At the top of its stroke, the magnet lift of our bead processor must open two sprung jaws that hold a comb. Design the piece that reaches down from the lift and raises a jaw's pin, one on each side.

It seats on the flat outer side of the lift's arm, over two M4 threads 26 mm apart, front to back. Datum is midway between them. The 2 mm pin lies 15 mm in front, reaches 10 mm outside the seat, and turns about an axis 7.3 mm inside it. With the lift at the top, the pin's underside rests 162.5 mm down and must be raised 7 mm, to open the jaw 25 to 30 degrees. That takes 7 N at first and 13 N at the end, 6 N of it outward.

At other times the pin moves freely between 34 and 155 mm down. From 55 mm down, screw heads pass 3.9 mm outside the seat. The lower end dips through a floor slot of 42 x 6 mm, centred 6.9 mm outside the seat. We build 800 a year.

A long, thin reach with a small load suits bent sheet: 2.28 mm stainless 304, laser cut, with two bends.

The bends step the stem 5.7 mm outward. It then clears the passing screw heads by 1.8 mm and runs through the floor slot with 1.9 mm on each side. The step also puts the contact 7.3 + 5.7 = 13 mm from the jaw's axis, where a lift of 7 mm gives about 29 degrees.

Those gaps hold only for true bends. An error of one degree, usual on a press brake, moves the lower end by 132 x tan 1° = 2.3 mm: into the screw heads, or onto the floor beside the slot. So the drawing asks for the foot's inner face at 4.7 to 5.7 mm outside the seat, and each piece is set to a gauge after bending. That leaves at least 0.8 mm at the heads and in the slot, and takes nothing from the jaw's opening. The model below is drawn at the upper limit, 5.7 mm.

The stem is 20 mm wide, so the pin, 15 mm in front, travels beside it with 4 mm to spare. Only the foot, 36 mm wide and 7 mm high, reaches under the pin. Its upper edge lies 155.5 mm below the screws. Stem and foot are symmetrical front to back, so one piece serves both sides.

The outward 6 N bends the stem: 6 x 150 / (20 x 2.28² / 6) = 52 MPa. The foot gives a little under 2 mm, which costs the jaw about three degrees and still leaves it above 25, or at about 27 with the foot at 4.7 mm.

CAD program (build123d, mm):

```python
"""Release finger. From its screws on the magnet arm; its foot lifts a jaw's pin"""

from build123d import *

HEAVY = 2.28
CARRIAGE = (104, 36, 40)
ARM_Y = 13
ARM_SCREW_Z = 4
MAGNET_CARRIAGE_Z = 303
COMB_DOWN = 73.5
MAGNETS_UP = 18
HOLDER_Z = 231
PIVOT = (47, 6)
JAW_PIN = (2, 20)
FINGER_X = 60
FINGER_W = 20
FINGER_T = HEAVY
FINGER_FOOT = 7
RELEASE_TRAVEL = 7  # as the holder rises again, the hooks stay open until they are above the comb's flange
CLEAR = {2.5: 2.9, 3: 3.4, 4: 4.5, 5: 5.5}  # clearance holes


def bent(corners, t, radius=1):
    """The section of a sheet t thick that lies to the left of these corners; the inside radius is in thicknesses."""
    p = [Vector(c) for c in corners]
    along = [(b - a).normalized() for a, b in zip(p, p[1:])]
    left = [Vector(-v.Y, v.X) for v in (along[0], *along, along[-1])]
    q = [c + (a + b) * (t / (1 + a.dot(b))) for c, a, b in zip(p, left, left[1:])]
    with BuildSketch(mode=Mode.PRIVATE) as s:
        Polygon(*p, *reversed(q), align=None)
        for k in range(1, len(p) - 1):
            outer, inner = (p[k], q[k]) if along[k - 1].cross(along[k]).Z > 0 else (q[k], p[k])
            fillet(s.vertices().sort_by_distance(inner)[0], radius * t)
            fillet(s.vertices().sort_by_distance(outer)[0], (radius + 1) * t)
    return s.sketch


out, w = FINGER_X - CARRIAGE[0] / 2 - HEAVY, CARRIAGE[1]  # on the drawing, the foot's inner face is at out +0/-1; each piece is set to a gauge after bending
foot = HOLDER_Z + PIVOT[1] - JAW_PIN[0] / 2 - COMB_DOWN + RELEASE_TRAVEL - (MAGNET_CARRIAGE_Z + ARM_SCREW_Z + MAGNETS_UP)
with BuildPart() as p:
    extrude(Plane.XZ * bent([(0, 6), (0, -16), (out, -30), (out, foot - FINGER_FOOT)], FINGER_T), w / 2, both=True)
    with BuildSketch(Plane.YZ):
        with Locations((0, (foot - 6) / 2)):
            with GridLocations(w + FINGER_W, 0, 2, 1):
                RectangleRounded(w, -6 - foot, 2)
        with GridLocations(2 * ARM_Y, 0, 2, 1):
            Circle(CLEAR[4] / 2)
    extrude(amount=2 * out, mode=Mode.SUBTRACT)

result = p.part
```
